- In a robot's joint drive, a slip clutch is clamped against the rotor's rear bearing. This collar passes the force between them.
- Datum: the bearing's rear face.
- Shaft: Ø25.01, turning with the collar.
- Bearing: the inner ring is Ø28.8 outside. The outer ring starts at Ø29.3 and stands still.
- A still wave spring, Ø31 inside, fills the first 1 mm behind the outer ring.
- The housing's lip, from 1 to 3 mm, has a Ø33 bore and also stands still.
- The clutch's first friction disc, Ø40 with a 25.12 mm bore, must lie at 3.4 mm.
- Clamping force: 235 N, steady. Speed: 3,600 rpm.
- Needed: 1,500 a year.

The collar must push on the inner ring and touch nothing that stands still. So it starts as a neck of Ø28.8, the same as that ring, and clears the wave spring by 1.1 mm all round.

The friction disc wants a wider seat. At 1.4 mm, 0.4 mm beyond the spring, the collar steps out to Ø32, which leaves 0.5 mm to the housing's lip. The disc still overhangs it by 4 mm, because the lip allows no more.

The bore is 25.12, a free fit on the shaft, so clamping seats the collar squarely on the bearing. Its inner edge is broken by 0.3 mm. That leaves 132 mm² on the bearing for 235 N, or 1.8 MPa, so plain C45 is ample. It is turned from both ends.

CAD program (build123d, mm):

```python
"""Large thrust collar. Z runs from the joint's seam, so the bearing's rear face, the brief's datum, lies at 67."""

import math
from build123d import *

EDGE = 0.3  # broken edge of the bore, at the bearing


class Large:
    """J1 to J3. Heights run from the joint's seam into the shell that holds the cartridge."""

    name, barrel_r, special = "Large", 57.5, {}  # special: the pieces that one joint has of its own
    ratio, rated, peak, speed = 120, 140, 217, 180  # the gear sets both: 140 as the mean of its running torque; the motor holds 1.8 N m x 120 x 0.8 = 173 for good
    gear = "hollow strain wave gear unit size 25, 120:1, 140 N m mean, 217 N m repeated and 395 N m momentary, with seals and a crossed roller output bearing for 300 N m of tilt"
    motor = "frameless brushless motor kit 85 x 23, 48 V, 1.8 N m at 14 A, 6 N m peak, 3600 rpm"
    grams = {"circular spline": 470, "roller bearing outer ring": 230, "roller bearing inner ring": 350, "flexspline": 70, "wave generator": 145, "stator": 465, "rotor": 169}
    out_z, flange_d, flange_t, boss_d = -17, 84, 8, 26  # output flange
    inner_d, outer_d, race_z = 74, 90, 7  # crossed roller bearing
    case_d, lug_z, gear_z, pilot_d = 107, 19, 29, 72  # the gear's mounting flange and its rear recess
    cup_d, cam_z, cam_d, cam_flat = 63, 16, 24, 0.8  # flexspline and wave generator
    inner_seal, shaft_seal = (27, 4), (33, 4)  # outside and width: on the cable tube, and on the rotor shaft
    plate_z, rim_z, housing_d = 33, 39, 89.4  # where the bearing plate and the housing's flange end; the housing behind it
    ledge_d, room_d = 91, case_d + 0.4  # the shell's ledge, and its bore, through which the cartridge comes out
    stator_d, stator_bore, stack, coils = 85, 57, (36, 59), (32, 64.5)
    rotor_rim_t = 4.5  # magnets and the iron behind them; this rim reaches over the front bearing's boss
    bearing, journal_d, seat_d, bearing_w, rings, preload = "BEARING 6805", 25, 37, 7, (28.8, 29.3), 60
    front_z, rear_z, floor_z, back_z = 32, 60, 66, 75  # the rotor's bearings; inside and outside of the housing's back
    shaft_d, shaft_bore, tail_d = 28, 20, 23
    disc_d, disc_t, disc_free, disc_h, disc_force = 40, 0.6, 1.6, 1, 235  # the slip clutch's spring, free and as set: the joint slips at 280 N m, and at 245 after 0.2 mm of wear
    nut_d = 33  # the nut that sets it
    tube_d, tube_bore, tube_bearing = 19, 16, ("6706", 30, 37)
    claws, star_tip, pin_r = 4, 29, 28
    track_r, board_r, board_low = 22.5, 44, 34  # the rotor's encoder ring; the board is cut back under the cover's low side
    spacer_r, post_r, lead_r, lead_d = 38, 38, 35, 4.2
    socket_at, brake_socket_at, core_d, grommet = (26, 12), (-17, 21), 2.8, "Large grommet"  # 2.5 mm2 cores
    mount, link, hub, case_screw = (4, 30, 12, 99), (5, 16, 12, 72), (6, 16, 12, 48), (3, 16)  # thread, length, count, circle; each ring grips with 480 N m or more
    dowel, recess_d, wall_t, wall_bore = (4, 12), 104, 8, 60  # in the link that the output turns


WAVE_H = 1  # the wave spring behind the rear bearing, as fitted
WELL = 5
CLUTCH_Z = 0.4 - WELL
STAR_PLAY = 0.12
HANGING = (Align.CENTER, Align.CENTER, Align.MAX)


def chamfered(corners):
    """Corners (r, z) or (r, z, chamfer) of a closed outline, as plain points."""
    points = []
    for before, (r, z, *cut), after in zip(corners[-1:] + corners[:-1], corners, corners[1:] + corners[:1]):
        for other in (before, after) if cut else ():
            step = cut[0] / math.dist(other[:2], (r, z))
            points.append((r + (other[0] - r) * step, z + (other[1] - z) * step))
        points += [] if cut else [(r, z)]
    return points


def half_section(corners, at=Plane.XY):
    """The sketch that is revolved about the Z axis of at."""
    with BuildSketch(Plane(at.origin, x_dir=at.x_dir, z_dir=-at.y_dir)) as sketch:
        with BuildLine():
            Polyline(chamfered(corners), close=True)
        make_face()
    return sketch.sketch


def sink(*patterns):
    for holes in patterns:
        with Locations(holes.at), Locations(*holes.points):
            Cylinder(holes.d / 2, holes.depth, align=HANGING, mode=Mode.SUBTRACT)
            if holes.blind and holes.kind in ("tap", "ream"):
                d, depth = holes.drilled
                Cylinder(d / 2, depth, align=HANGING, mode=Mode.SUBTRACT)
                if holes.kind == "ream":
                    with Locations((0, 0, -depth)):
                        Cone(0, d / 2, 0.3 * d, align=HANGING, mode=Mode.SUBTRACT)


def turned(corners, *patterns):
    """A turned piece with its holes."""
    with BuildPart() as piece:
        revolve(half_section(corners), Axis.Z)
        sink(*patterns)
    return piece.part


def lip_r(size):
    """The bore's radius in the housing's lip, behind the wave spring; the shaft seal at the front bearing has the same radius outside."""
    return size.shaft_seal[0] / 2


def thrust_collar_outline(size):
    """It backs the clutch, on the rear bearing's inner ring."""
    bore, neck, rim, low, top = (size.journal_d + STAR_PLAY) / 2, size.rings[0] / 2, lip_r(size) - 0.5, size.rear_z + size.bearing_w, size.back_z + CLUTCH_Z
    return [(bore, low, EDGE), (neck, low), (neck, low + WAVE_H + 0.4), (rim, low + WAVE_H + 0.4), (rim, top), (bore, top)]


result = turned(thrust_collar_outline(Large))
```
